On the shaft of a small coreless motor sits the first gear of a servo's reduction, driving a 48-tooth wheel of module 0.3 at 8.55 mm centres, whose profile shift is −0.5. From the motor's mounting face, the wheel's teeth lie at 2.8 to 3.7 mm, the motor's nose ends at 0.8 mm and the case closes over the pinion at 4.1 mm; the shaft is Ø1.5 and ends at 3.6 mm, with a flat 0.2 mm deep over its last 2.1 mm, and the surrounding bore is Ø4.04. It runs greased at up to 20,800 rpm and carries 21 mN·m at stall, but the rotor's light bearings must not take a pressing force. We need 3,000 a year.

Nine teeth give 5.3:1 against the wheel. A shift of +0.5 matches its −0.5, keeps the standard centres and avoids undercut, which at nine teeth needs about 0.47.

The pinion has to go on without force, so its bore is D-shaped and 1.53 mm wide, 0.03 mm over the shaft. The flat drives, and retaining compound keeps it in place. The bore's mouth opens to 1.7 mm, and the pinion slides on until this meets the end of the shaft's flat, which sets its height.

Between bore and tooth roots the wall is (2.25 − 1.53) / 2 = 0.36 mm. Case-hardening would harden much of that through, and the teeth carry only 0.021 / 0.00135 = 16 N, so I use tempered 42CrMo4: turned, broached and hobbed with no later heat treatment. The length of 2.4 mm stays 0.3 mm below the case above it. The tips are cut to 3.54 mm to keep their land.

The part in FreeCAD (millimetres):

```python
"""Motor pinion; z = 0 is the end with the bore's mouth, 1.4 mm in front of the motor's mounting face."""

import math

import FreeCAD as App
import Part
from FreeCAD import Vector


class Gear:
    def __init__(self, module, teeth, shift, backlash=0.0, topping=0.0, pressure_angle=20):
        self.module = module
        self.teeth = teeth
        self.shift = shift
        self.backlash = backlash
        self.topping = topping  # the tips are cut back by this share of the module, to keep their land; negative, they stand higher for more overlap
        self.pressure_angle = pressure_angle

    @property
    def pitch_d(self):
        return self.module * self.teeth

    @property
    def tip_d(self):
        return self.module * (self.teeth + 2 + 2 * self.shift - 2 * self.topping)

    @property
    def root_d(self):
        return self.module * (self.teeth - 2.5 + 2 * self.shift)


MOTOR_PINION = Gear(0.3, 9, 0.5, topping=0.1)
MOTOR_PINION_L, MOTOR_PINION_BORE, MOTOR_PINION_PILOT, MOTOR_PINION_MOUTH, FLAT_DEPTH = 2.4, 1.53, 1.1, 1.7, 0.2


def polar(radius, angle):
    return Vector(radius * math.cos(angle), radius * math.sin(angle), 0)


def half_tooth(gear, radius):
    """Half the angle that an involute tooth fills at this radius."""
    alpha = math.radians(gear.pressure_angle)
    roll = math.acos(min(1, gear.pitch_d / 2 * math.cos(alpha) / radius))
    at_pitch = (math.pi / 2 + 2 * gear.shift * math.tan(alpha)) / gear.teeth - gear.backlash / gear.pitch_d
    return at_pitch + (math.tan(alpha) - alpha) - (math.tan(roll) - roll)


def tooth_gaps(gear):
    """Faces of the gaps between the teeth, at z = 0; a tooth stands on +X."""
    root, tip = gear.root_d / 2, gear.tip_d / 2 + 0.02
    start = gear.pitch_d / 2 * math.cos(math.radians(gear.pressure_angle))
    flank = [polar(r, math.pi / gear.teeth - half_tooth(gear, r)) for r in (start, (2 * start + tip) / 3, tip)]
    mirrored = [Vector(p.x, -p.y, 0) for p in flank]
    outside = Vector(tip + gear.module, 0, 0)
    gap = Part.Face(Part.Wire([
        Part.Arc(flank[0], Vector(root, 0, 0), mirrored[0]).toShape(),  # round root
        Part.Arc(*mirrored).toShape(),
        Part.LineSegment(mirrored[2], outside).toShape(),
        Part.LineSegment(outside, flank[2]).toShape(),
        Part.Arc(flank[2], flank[1], flank[0]).toShape(),
    ]))
    return [gap.rotated(Vector(0, 0, 0), Vector(0, 0, 1), (i + 0.5) * 360 / gear.teeth) for i in range(gear.teeth)]


pinion = Part.makeCylinder(MOTOR_PINION.tip_d / 2, MOTOR_PINION_L)
pinion.rotate(Vector(0, 0, 0), Vector(0, 0, 1), 180 / MOTOR_PINION.teeth)  # the seam falls in a gap, not on a tooth

mouth = Part.makeCone(MOTOR_PINION_MOUTH / 2, MOTOR_PINION_PILOT / 2, (MOTOR_PINION_MOUTH - MOTOR_PINION_PILOT) / 2)
bore = Part.makeCylinder(MOTOR_PINION_BORE / 2, MOTOR_PINION_L)
flat = Part.makeBox(2 * FLAT_DEPTH, MOTOR_PINION_BORE, MOTOR_PINION_L,
                    Vector(MOTOR_PINION_BORE / 2 - FLAT_DEPTH, -MOTOR_PINION_BORE / 2, 0))
pinion = pinion.cut(mouth).cut(bore.cut(flat))

for gap in tooth_gaps(MOTOR_PINION):
    pinion = pinion.cut(gap.extrude(Vector(0, 0, MOTOR_PINION_L)))

result = pinion.removeSplitter()
Part.show(result)
```
